- Turns the undoing of a bolt into a push that frees a locked taper: up to 2.5 kN.
- Datum: the bolt's axis, mm.
- Bolt: 7.94 shank with a groove 6.4 across and 1.7 wide. The threaded end is larger than the groove, and the head is already inside the stem, so the piece must go on from the side.
- It pushes on a flat face of the stem, round an 8.3 hole.
- A plastic nose with an 11.8 bore surrounds it afterwards. The bore closes to 11.35 while the nose is pressed in, and must not pinch.
- It turns with the bolt or stays still; either will do.
- Dry side of a rinsing machine, 20 to 80 °C.
- 150 a year.

A flat disc with a slot to its centre goes on from the side, and the nose's bore then keeps it there. It is 11 mm across, which covers the 8.3 mm hole and stays clear of the bore at its narrowest. The slot is 6.6 mm wide, 0.2 mm over the groove's core, and ends in a half circle round the bolt's axis.

Contact with the bolt is small. Between the 6.6 mm slot and the 7.94 mm shank only about 10 mm² bears, so 2.5 kN presses with some 260 MPa. Soft stainless would be crushed. I use hard 301 spring strip.

The strip is 1.52 mm thick and slides into the 1.7 mm groove. The outline is laser cut, which needs no die at this volume, and tumbling takes off the burr.

The part in OpenSCAD (millimetres):

```openscad
// Jack washer. Keeps the bolt captive, so that undoing it pushes the taper out of the hub.

$fn = 96;

WASHER_D = 11;  // leaves the nose's bore room to close to 11.35 while it is pressed in
WASHER_T = 1.52;
WASHER_SLOT = 6.6;

module washer() {
    linear_extrude(WASHER_T)
        difference() {
            circle(d = WASHER_D);
            hull() {
                circle(d = WASHER_SLOT);
                translate([WASHER_D, 0]) circle(d = WASHER_SLOT);
            }
        }
}

washer();
```
